This sheet is the inner part of a servo motor's stator core, a 55 mm stack that carries twelve ready-wound coils round a ten-pole magnet rotor, 48.4 mm across and turning at up to 3,500 rpm. Measured from the motor's axis, the lined coils lie between radii of 25.7 and 32.25 mm, have a clear opening 6.7 mm wide and must slide on from outside; a separate outer ring then closes the core, with twelve notches 6.7 mm wide that end on a 66 mm circle. The stack passes on 9.54 N m at peak, and 1,100,000 sheets are needed a year.

Coils that slide on from outside need slots that open outward, so the sheet is a star of twelve teeth. Something must still hold the teeth together, and I leave a bridge at the bore across each slot, 3 mm wide and 0.5 mm thick. It is thin so that it saturates early and short-circuits little flux.

The bore is 49.4 mm, for an air gap of 0.5 mm. The teeth are 6.6 mm wide, which leaves 0.05 mm a side in the coils and in the notches. Their ends lie on a 66.04 mm circle, so the outer ring presses on them and the magnetic joint is tight. At the bore each tooth spreads into a shoe 1 mm deep, which stops the coil. Corners have radii of 0.3 and 0.4 mm.

At 3,500 rpm the flux alternates at 292 Hz, for which 0.5 mm M400-50A serves. A progressive die punches the bore and blanks the star.

CAD program (CadQuery, mm):

```python
"""Stator lamination. The star: twelve teeth, held together at the bore by thin bridges that saturate."""

from math import cos, hypot, radians, sin, tan
import cadquery as cq

slots = 12
sheet_t = 0.5
stator_bore = 49.4
tooth_w = 6.6
slot_top = 25.7
slot_r = 0.4
bridge_w = 3
bridge_t = 0.5
tooth_seat_d = 66
tooth_press = 0.04


def slope(degrees):
    return tan(radians(degrees))


half_pitch = 180 / slots


def slot_outline():
    """A slot of the star along +X, as corners (x, y, radius): the bridge, a tooth's tip, and its flank out past the rim."""
    c, s = cos(radians(half_pitch)), sin(radians(half_pitch))
    tip = slot_top * slope(half_pitch) - bridge_w / 2 / c
    on_tooth = [(slot_top, tip, 0.3), (slot_top, tooth_w / 2, slot_r), (tooth_seat_d / 2 + 1, tooth_w / 2, slot_r)]
    side = [(stator_bore / 2 + bridge_t, -bridge_w / 2, slot_r)] + [(u * c + v * s, v * c - u * s, r) for u, v, r in on_tooth]
    return side + [(x, -y, r) for x, y, r in reversed(side)]


def slot_pattern():
    slot = cq.Workplane("XY").polyline([c[:2] for c in slot_outline()]).close().extrude(sheet_t)
    for x, y, radius in slot_outline():
        slot = slot.edges(cq.selectors.NearestToPointSelector((x, y, sheet_t / 2))).fillet(radius)
    return (
        cq.Workplane("XY")
        .polarArray(0, half_pitch, 360, slots)
        .eachpoint(lambda loc: slot.val().moved(loc))
    )


rim = (tooth_seat_d + tooth_press) / 2
sheet = (
    cq.Workplane("XY")
    .circle(rim)
    .extrude(sheet_t)
    .cut(slot_pattern())
    .edges("|Z")
    .filter(lambda e: hypot(e.Center().x, e.Center().y) > rim - 0.01 and abs(e.Center().y) > 1)
    .fillet(slot_r)
    .faces(">Z")
    .workplane(origin=(0, 0, 0))
    .hole(stator_bore)
)

result = sheet
```
